- Upright at the back of a field robot that carries a lifting linkage with a planting tool.
- Datum: the mast's axis at floor level, x forward.
- Two side plates, 50 mm apart, grip it with M10 bolts at heights 200 and 238.
- Link pivots: M10 bolts across it at heights 282 and 492, links on both sides.
- Actuator eye: x -52, height 505, on lugs that join the rear face.
- A driver box sits on the left face: M4 at x 10, heights 341 and 435. A cable cleat sits on the front face: M4 at heights 458 and 506.
- A 4 mm steel cap, welded on at height 522, closes the top.
- Snagged tool with full actuator push: 2.3 kN forward at the upper pivot, 4.9 kN rearward at the lower, and 1,500 N at the eye, forward and up at 44 degrees.
- Rain and mud. 5 a year.

Bending just above the lower pivot decides the section. The upper pivot gives 2.3 kN x 0.21 m = 480 N m, and the actuator adds about 300 N m. A 50 x 50 x 3 mm square tube has about 7,800 mm³, so it sees roughly 100 MPa. S235 carries that with a margin of two.

A square tube also gives flat faces for plates, lugs and boxes, and 50 mm matches the gap between the side plates. It is sawn square at 182 and 522 mm, which leaves metal beyond the lowest bolt and above the eye.

Each M10 bolt crosses in a 16 mm hole. The hole takes a steel sleeve welded through the tube, so that tightening cannot pull the walls in. These holes lie on the bending axis, where they cost little strength.

The M4 points are 6 mm holes for rivet nuts, since nobody can reach inside. All holes are drilled in a jig, and powder coat follows the welding.

The model, in CadQuery:

```python
"""Mast."""

import cadquery as cq

RIVET_NUT = {4: (6, 10, 6), 6: (9, 14, 8)}  # hole, length, thread
SHEET = 3
FLOOR_Z = 295
SQUARE, SQUARE_WALL, SQUARE_R = 50, 3, 5  # the tube's width, wall and outer corner radius
DRAWBAR_Z = FLOOR_Z - SHEET - SQUARE / 2
CRUSH_D = 16
MAST_X, MAST_Z = -130, (182, 522)
PIVOT_Z = 282
PIVOT_RISE = 210
MAST_PIVOTS = [(MAST_X, PIVOT_Z + k * PIVOT_RISE) for k in (0, 1)]
HITCH_BOLTS = [(MAST_X, 200), (MAST_X, 238), (-75, DRAWBAR_Z), (-10, DRAWBAR_Z)]
CLEAT_Z = 482
CLEAT_SCREWS = (-24, 24)
RELAY_AHEAD = 10  # the driver box stands ahead of the mast's axis, clear of the raised planting tool
RELAY_AT = (MAST_X + RELAY_AHEAD, 388)
RELAY_EARS = 47


def square_bar(z, width, radius):
    return (
        cq.Workplane("XY", origin=(0, 0, z[0]))
        .rect(width, width)
        .extrude(z[1] - z[0])
        .edges("|Z")
        .fillet(radius)
    )


def square_tube(z):
    bore = square_bar(z, SQUARE - 2 * SQUARE_WALL, SQUARE_R - SQUARE_WALL)
    return square_bar(z, SQUARE, SQUARE_R).cut(bore)


HALF = SQUARE / 2
RELAY_SCREWS = [RELAY_AT[1] + way * RELAY_EARS for way in (1, -1)]

cross_holes = (
    cq.Workplane("XZ")  # holes along y, placed by (x, z)
    .pushPoints([(0, z) for _, z in MAST_PIVOTS + HITCH_BOLTS[:2]])
    .circle(CRUSH_D / 2)
    .extrude(SQUARE, both=True)
)
relay_holes = (
    cq.Workplane("XZ", origin=(0, HALF, 0))
    .pushPoints([(RELAY_AHEAD, z) for z in RELAY_SCREWS])
    .circle(RIVET_NUT[4][0] / 2)
    .extrude(SQUARE_WALL)
)
cleat_holes = (
    cq.Workplane("YZ", origin=(HALF, 0, 0))  # holes along x, placed by (y, z)
    .pushPoints([(0, CLEAT_Z + z) for z in CLEAT_SCREWS])
    .circle(RIVET_NUT[4][0] / 2)
    .extrude(-SQUARE_WALL)
)

result = square_tube(MAST_Z).cut(cross_holes).cut(relay_holes).cut(cleat_holes)
```
